Design the upper cover of a small track robot; 2,000 a year. x is across, front is -y, z is up from the track.

It sits on a tub at z = 43: a 240 circle cut to 210 wide, with a lip 2 high set in 1.55 and a tab 6 wide and 6.5 high at the front. Four tub posts with M3 inserts end at z = 70.5, at (±59.9, ±92.3).

A lid, 142 wide, from y = -86 to 82, rests at z = 80 over the battery's fuse and plugs, which must be reachable with the cover on. It slides back 2 mm to push two 14 wide hooks, at x = ±40, under the cover behind y = 78.5, tops at 77.4. Two M3 screws from above at (±60, -40) hold the load holder; it is dragged with 35 N.

Three keys, 20 x 7 at 24 pitch, show at y = 95. Their board's top is at z = 72.8, with screws at x = ±42. Tub walls at y = ±36, up to z = 45, enclose dusty wheels, which stand from x = ±75 to ±91 with tops at z = 66. Inboard, the wells are bounded by the side plates of the rocker that carries the drives: outer faces at x = ±72, tops at z = 60. It swings 2.1° each way about y = 43, z = 23.5, so the plates' front ends, at y = -38, rise or sink by up to 3 mm. Stay below z = 82.5.

The cover has to close against dust, leave a hatch over the fuse and plugs and hold lid, holder and keys. I mould it in PC-ABS, with 2.5 walls and a 3 mm deck that thins to 1.9 near the shoulder, in a straight-pull tool.

Its rim laps over the tub's lip with 0.3 clearance, and a notch takes the front tab. The four screw recesses have floors at z = 73, so 2.5 mm of plastic lies on each post. They run out through the shoulder. The front two come within 0.1 of the lid's opening, and a web left between, about 1 mm high, would be too thin to fill. So it is cut away at both recesses, 6 wide and down to z = 80; beside the cut the plastic is at least 1.5 thick.

Round the hatch, a ledge 3.5 wide carries the lid, and the hooks catch under its rear. The opening has 2 mm extra at the front, the distance the lid slides. Two shelves reach in to x = 55 and hold inserts for the holder's screws in 8 mm bosses.

Ribs hang down to z = 45.3 and meet the tub's walls with a 0.3 gap, closing the ends of the wheel wells. Inboard ribs over the rocker's plates would have to end at z = 63.2 to clear their swing; at rest that would leave a slot 3.2 high, which lets dust in. So these ribs hang outside the plates, between x = ±72.8 and ±74 at their tips, and reach down to z = 55, 2 mm below the plates' tops at their lowest. With their draft they clear the plates by 0.7 and the wheels by 0.9. The key openings leave 0.3 round each key, and two bosses hold the key board.

The part in CadQuery (millimetres):

```python
"""Shell."""

import math
import cadquery as cq

body_r = 120
body_w = 210
corner_r = 8
seam_z = 43
lap, lap_play = 2, 0.3
key_w, key_h = 6, 6.5  # tab in the front seam
draft, rib_draft = 1, 0.5
rib_t = 1.8
boss_d = 8
insert_hole, insert_depth = 4, 7  # for M3 heat-set inserts
m3_clear = 3.4
well_y = 36  # end walls of the wheel wells
shoulder_r, shoulder_w, shoulder_z, shoulder_edge_r = 116, 208, 80, 3
crown_r, deck_z = 100, 82
shell_wall, ceiling_z, ceiling_r = 2.5, 79, 109
recess_circle, recess_angle, recess_w, recess_z = 110, 33, 7.4, 73
shell_seat_z = recess_z - shell_wall
key_y = 95
key_pitch = 24
key_size = (20, 7)
ledge_z, ledge_w = 80, 3.5
shelf_x, shelf_w = 55, 10
lid_front = -86
lid_gap = 2
lid_rear = 82
lid_w = 142
lid_corner_r = 10
lid_play = 0.3
holder_screws = (120, 80)
pivot_y = 43
pivot_z = 23.5
swing = 2.1
bracket_x = 69
bracket_t = 3
bracket_y = 38
bracket_top_z = 60
board_t = 1.6
key_board_z = 72.8 - board_t
key_screw_x = 42


def tan(degrees):
    return math.tan(math.radians(degrees))


def four(across, along):
    """The corners of a centred rectangle."""
    return [(i * across / 2, j * along / 2) for j in (-1, 1) for i in (-1, 1)]


def swung_z(y, z, degrees):
    """The height of a point of the rocker when it has swung; a positive angle lowers the drives."""
    return pivot_z + (y - pivot_y) * math.sin(math.radians(degrees)) + (z - pivot_z) * math.cos(math.radians(degrees))


def level(z):
    return cq.Workplane("XY", origin=(0, 0, z))


shell_screws = four(2 * recess_circle * math.sin(math.radians(recess_angle)), 2 * recess_circle * math.cos(math.radians(recess_angle)))
top_screws = four(*holder_screws)[:2]
key_screws = [(-key_screw_x, key_y), (key_screw_x, key_y)]


def pins(points, root_z, tip_z, tip_d, angle=draft):
    """Drafted posts, bosses or cored holes, narrowest at the tip."""
    return level(tip_z).pushPoints(points).circle(tip_d / 2).extrude(root_z - tip_z, taper=-angle)


def holes(points, top_z, d, depth):
    return level(top_z).pushPoints(points).circle(d / 2).extrude(-depth)


def rib(x0, x1, y0, y1, root_z, tip_z):
    """A drafted rib; the sizes are those of its tip."""
    width, length = abs(x1 - x0), abs(y1 - y0)
    growth = 2 * abs(root_z - tip_z) * tan(rib_draft)
    return (
        level(tip_z)
        .center((x0 + x1) / 2, (y0 + y1) / 2)
        .rect(width, length)
        .workplane(offset=root_z - tip_z)
        .rect(width + growth, length + growth)
        .loft(ruled=True)
    )


def plan(inset=0, r=body_r, w=body_w):
    """The body's outline: a circle with two flat sides."""
    return (
        cq.Sketch()
        .circle(r - inset)
        .rect(w - 2 * inset, 3 * r, mode="i")
        .reset()
        .vertices()
        .fillet(corner_r - inset)
        .reset()
    )


def shell_wall_form(inset, top_z):
    """The shell's leaning wall as a solid, from the seam up."""
    share = (top_z - seam_z) / (shoulder_z - seam_z)
    top = plan(inset, body_r + (shoulder_r - body_r) * share, body_w + (shoulder_w - body_w) * share)
    return (
        level(seam_z)
        .placeSketch(plan(inset), top.moved(cq.Location((0, 0, top_z - seam_z))))
        .loft(ruled=True)
    )


def turned(points):
    """A profile of radii and heights, turned about the body's axis."""
    return cq.Workplane("XZ").polyline(points).close().revolve(360, (0, 0), (0, 1))


def lid_outline(grow=0, grow_front=0):
    return (
        cq.Sketch()
        .push([(0, (lid_front - grow_front + lid_rear) / 2)])
        .rect(lid_w + 2 * grow, lid_rear - lid_front + grow_front + 2 * grow)
        .reset()
        .vertices()
        .fillet(lid_corner_r + grow)
        .reset()
    )


def recess_outline(z, width):
    """The four screw recesses, which run out through the shoulder."""
    return (
        level(z)
        .polarArray(recess_circle + 5, 90 - recess_angle, 360, 2)
        .slot2D(10 + width, width)
        .polarArray(recess_circle + 5, 90 + recess_angle, 360, 2)
        .slot2D(10 + width, width)
    )


def shell_recesses():
    """All that opens on the shell's top."""
    recesses = level(ledge_z).placeSketch(lid_outline(lid_play, lid_gap)).extrude(4, taper=-3)
    shelf_y = top_screws[0][1]
    hatch = (
        lid_outline(-ledge_w)
        .push([(-shelf_x - 10, shelf_y), (shelf_x + 10, shelf_y)])
        .rect(20, shelf_w, mode="s")
        .reset()
        .vertices(cq.selectors.BoxSelector((-lid_w, shelf_y - shelf_w, -1), (lid_w, shelf_y + shelf_w, 1)))
        .fillet(1.2)
        .reset()
    )
    recesses = recesses.union(level(ledge_z).placeSketch(hatch).extrude(-shell_wall))
    recesses = recesses.union(holes(top_screws, ledge_z, insert_hole, insert_depth))
    # the front recesses open into the lid's room, as a web between would be too thin to fill
    for x, y in shell_screws[:2]:
        recesses = recesses.union(rib(x - 3, x + 3, y, lid_front, deck_z + 2, ledge_z))
    recesses = recesses.union(recess_outline(recess_z, recess_w).extrude(deck_z + 2 - recess_z, taper=-draft))
    keys = (
        cq.Sketch()
        .push([(i * key_pitch, key_y) for i in (-1, 0, 1)])
        .rect(key_size[0] + 0.6, key_size[1] + 0.6)
        .reset()
        .vertices()
        .fillet(1.8)
        .reset()
    )
    return recesses.union(level(ceiling_z).placeSketch(keys).extrude(5, taper=-draft))


def key_notch():
    return (
        cq.Workplane("XZ", origin=(0, -(body_r - 5), seam_z))
        .slot2D(2 * (key_h + lap_play), key_w + 2 * lap_play, 90)
        .extrude(8)
    )


def shell_room():
    """The room inside, less the lid's ledge, the screw seats, the wheel wells and the key board's bosses."""
    posts = pins(key_screws, deck_z, key_board_z + board_t, 5)
    posts = posts.union(pins(top_screws, deck_z, ledge_z - insert_depth - 1.5, boss_d))
    well_x = bracket_x + bracket_t + 0.8
    for side in (1, -1):
        for y in (-well_y, well_y):
            posts = posts.union(rib(side * well_x, side * body_w / 2, y - 0.6, y + 0.6, deck_z, seam_z + lap + lap_play))
        # between the rocker's plate and the wheel; laps the plate by 2 at its lowest
        posts = posts.union(
            rib(side * well_x, side * (well_x + 1.2), -well_y - 0.4, well_y + 0.4, deck_z, swung_z(-bracket_y, bracket_top_z, swing) - 2)
        )
    ledge = level(ledge_z - shell_wall).placeSketch(lid_outline(lid_play + shell_wall, lid_gap)).extrude(4, taper=-3)
    seats = recess_outline(shell_seat_z, recess_w + 2 * rib_t).extrude(deck_z - shell_seat_z, taper=-draft)
    return (
        shell_wall_form(shell_wall, deck_z)
        .intersect(turned([(0, 0), (ceiling_r + 20, 0), (ceiling_r + 20, ceiling_z - 9), (ceiling_r, ceiling_z), (0, ceiling_z)]))
        .cut(ledge)
        .cut(seats)
        .cut(posts)
    )


def on_shoulder(edge):
    middle = edge.positionAt(0.5)
    return middle.z > shoulder_z - 1 and math.hypot(middle.x, middle.y) > crown_r + 3


def make_shell():
    fall = (deck_z - shoulder_z) / (shoulder_r - crown_r)
    return (
        shell_wall_form(0, deck_z + 1)
        .intersect(turned([(0, 0), (crown_r + 30, 0), (crown_r + 30, deck_z - 30 * fall), (crown_r, deck_z), (0, deck_z)]))
        .edges()
        .filter(on_shoulder)
        .fillet(shoulder_edge_r)
        .cut(shell_room())
        .cut(level(seam_z).placeSketch(plan(shell_wall / 2)).extrude(lap + lap_play, taper=5))
        .cut(holes(key_screws, ceiling_z, 1.75, 7))
        .cut(holes(shell_screws, recess_z, m3_clear, shell_wall))
        .cut(shell_recesses())
        .cut(key_notch())
    )


result = make_shell()
```
